This is the rotating outer half of a robot's hub motor: it carries the tyre and the magnets.

Measure outward along the axle from the joint with the inner cover.
- Cover: a 111.95 mm spigot enters 2 mm; its six 3.4 mm holes lie on a 120 mm circle.
- Magnet ring: 111.9 mm outside, from 6 to 30 mm, bonded in. The air gap to the stator is only 0.5 mm.
- Stator: its windings reach 30.5 mm. From 22 mm outward it is hollow, 58 mm across.
- Bearing: 17 x 35 x 10, from 26 to 36 mm. Its outer ring turns. The 17 mm axle ends at 36 mm.
- Tyre: 128.1 mm bore, from -5 to 39 mm, bonded on.

Loads are 325 N on the tyre at 17 mm and 12 N m of torque. Floors are wet with disinfectant, which must stay out. There is room out to 44 mm. Build rate: 400 a year.

With a 0.5 mm air gap, magnets and bearing must share one axis. So the drum is turned from a 6061-T6 billet, with its 112 mm bore, spigot seat and bearing seat cut in one chucking.

The outside is 128 mm, which leaves a thin glue gap under the tyre. That makes the rim 8 mm thick, enough for six M3 threads with 2.5 mm of metal on either side. The magnets need no key: 12 N m at a 56 mm radius is 214 N, spread over a bond of some 8,400 mm².

The bearing sits in a 48 mm boss that reaches into the stator's 58 mm hollow. A recess turned round the boss, down to 32 mm, clears the windings by 1.5 mm. Bearing and windings thus overlap by 4.5 mm along the axle, and the drum ends flush with the tyre at 39 mm.

The end wall is 7 mm thick and closed, with 2 mm left in front of the axle, so no liquid enters there. At the joint with the cover, disinfectant would creep between bare faces and past the screws, and then through the spigot's 0.05 mm of play. So before the cover goes on, the drum's mouth gets an unbroken bead of flange sealant on the 2 mm of face between the bore's chamfer and the screw holes. The bearing seat is 34.98 mm, tight because the outer ring turns.

CAD program (build123d, mm):

```python
"""Drum. z runs outward along the axle from the robot's middle; the joint with the inner cover lies at z = 148."""

from math import cos, radians, sin
from build123d import *

TRACK = 330
TYRE_W = 44
HUB = (TRACK / 2 - TYRE_W / 2, TRACK / 2 + TYRE_W / 2)
DRUM_D, DRUM_BORE, DRUM_MOUTH, HUB_PCD, HUB_THREAD = 128, 112, 148, 120, 9
DRUM_BOSS, DRUM_FLOOR = 48, 180  # the recess round the boss takes the ends of coils and magnets
BEARING, BEARING_AT = (17, 35, 10), (140, 174)  # 6003-2RS
BEARING_SEAT = BEARING[1] - 0.02  # N7, as the outer rings turn


def level(z):
    return Plane.XY.offset(z)


def ring(r, count, start=0, at=(0, 0)):
    return [(at[0] + r * cos(radians(start + 360 * k / count)), at[1] + r * sin(radians(start + 360 * k / count))) for k in range(count)]


def bosses(plane, points, d, height, mode=Mode.ADD):
    with BuildSketch(plane) as s:
        with Locations(*points):
            Circle(d / 2)
    extrude(s.sketch, height, dir=plane.z_dir, mode=mode)


def holes(plane, points, d, depth):
    bosses(plane, points, d, depth, Mode.SUBTRACT)


def outline(plane, corners):
    """A polygon; a corner (u, v, r) is rounded."""
    with BuildSketch(plane) as s:
        Polygon(*[c[:2] for c in corners], align=None)
        for u, v, r in (c for c in corners if len(c) == 3):
            fillet(s.vertices().sort_by_distance((u, v, 0))[0], r)
    return s.sketch


def turned(corners, mode=Mode.ADD):
    """A half section (radius, z) revolved about z."""
    revolve(outline(Plane.XZ, corners), Axis.Z, mode=mode)


def tube(bore, outside, z0, z1, mode=Mode.ADD):
    turned([(bore / 2, z0), (outside / 2, z0), (outside / 2, z1), (bore / 2, z1)], mode)


HUB_HOLES = ring(HUB_PCD / 2, 6)  # an unbroken bead of flange sealant runs inside them, on the mouth's face


def drum_bore():
    """From the mouth inward; the bearing's shoulder touches the outer ring only."""
    r, seat, floor = DRUM_BORE / 2, BEARING_SEAT / 2, BEARING_AT[1]
    return [(r + 0.5, DRUM_MOUTH), (r, DRUM_MOUTH + 0.5), (r, floor), (seat + 0.5, floor), (seat, floor + 0.5), (seat, floor + BEARING[2]), (14, floor + BEARING[2]), (14, floor + BEARING[2] + 1)]


r = DRUM_D / 2
with BuildPart() as p:
    turned([*drum_bore(), (0, drum_bore()[-1][1]), (0, HUB[1]), (r - 1, HUB[1]), (r, HUB[1] - 1), (r, DRUM_MOUTH)])
    tube(DRUM_BOSS, DRUM_BORE, BEARING_AT[1], DRUM_FLOOR, Mode.SUBTRACT)
    holes(level(DRUM_MOUTH), HUB_HOLES, 3, HUB_THREAD)
    holes(level(DRUM_MOUTH), HUB_HOLES, 2.5, HUB_THREAD + 2)

result = p.part
```
